- Eight to a machine, 480 a year: each holds the pivot of a swinging lever at the edge of a gripper frame.
- Datum: the pivot's axis, which is horizontal and parallel to the frame's edge.
- Frame: a 60 mm square tube with a 3 mm wall, its corners rounded to 6 mm. Its outer face is 60 mm inboard of the axis, its top 42 mm above and its underside 18 mm below.
- Pivot: a 12 mm shoulder screw with 16 mm of M10 thread, locked by a 5 mm thin nut. Its shoulder bears on this part.
- The lever turns beside this part on a bush with a 22 mm flange. Boards pass just below the frame's underside.
- Load at four places: 1.3 kN outward and 0.4 kN down, with the screw's far end held elsewhere.
- Load at the other four: 0.9 kN outward, 7 mm beyond this part's face, with the screw's far end free.
- Workshop air with wood dust.

Both loads pull mainly outward, along a plate that stands on the tube's outer face, so a flat S235 lug in that direction takes them lengthwise, where it is stiffest. It is laser cut, welded on by its root, and drilled and tapped afterwards, which puts the pivot where the finished frame needs it.

It is 60 mm high, the full height of the tube, so the weld takes in the whole 48 mm of flat between the tube's rounded corners, and nothing hangs into the boards' way. It reaches 22 mm past the axis, which gives the lever's bush flange a full face to run against. The outer corners are rounded to 10 mm.

The thickness follows the screw: 10 mm of lug and 5 mm of nut use 15 of its 16 mm of thread.

The free-ended pivot is the harder case. Its 0.9 kN acts 12 mm from the lug's mid-plane: at the weld, where 48 x 10 mm carries, 900 x 12 / 800 mm³ gives 13.5 MPa. The axis also lies 12 mm below the weld's middle, which adds 900 x 12 / 3,840 mm³ = 2.8 MPa, and the pull itself adds 900 / 480 mm² = 1.9 MPa. That makes 18 MPa, and S235 yields at 235.

The model, in build123d:

```python
"""Pivot lug, drawn lying flat: z is the pivot's axis, x points outward from the frame and y up."""

from build123d import *

CUT = Mode.SUBTRACT
FRAME_TUBE = 60
FRAME_TOP = 925
FRAME_BAY = 360
FRAME_W = 3 * FRAME_BAY + FRAME_TUBE
PIVOT_Y = 630
PIVOT_Z = 883
LUG_T = 10
LUG_NOSE = 22
FRAME_UP = FRAME_TOP - PIVOT_Z


def holes(points, d):
    with Locations(*points):
        Circle(d / 2, mode=CUT)


def outline(*corners):
    """A polygon; a corner with a third number is rounded to that radius."""
    with BuildSketch() as shape:
        Polygon(*[c[:2] for c in corners], align=None)
        for x, y, *radius in corners:
            if radius:
                fillet(shape.vertices().sort_by_distance((x, y, 0))[0], radius[0])
    return shape.sketch


root, low = FRAME_W / 2 - PIVOT_Y, FRAME_UP - FRAME_TUBE
with BuildPart() as piece:
    with BuildSketch():
        add(outline((root, low), (LUG_NOSE, low, 10), (LUG_NOSE, FRAME_UP, 10), (root, FRAME_UP)))
        holes([(0, 0)], 10)
    extrude(amount=LUG_T)

result = piece.part
```
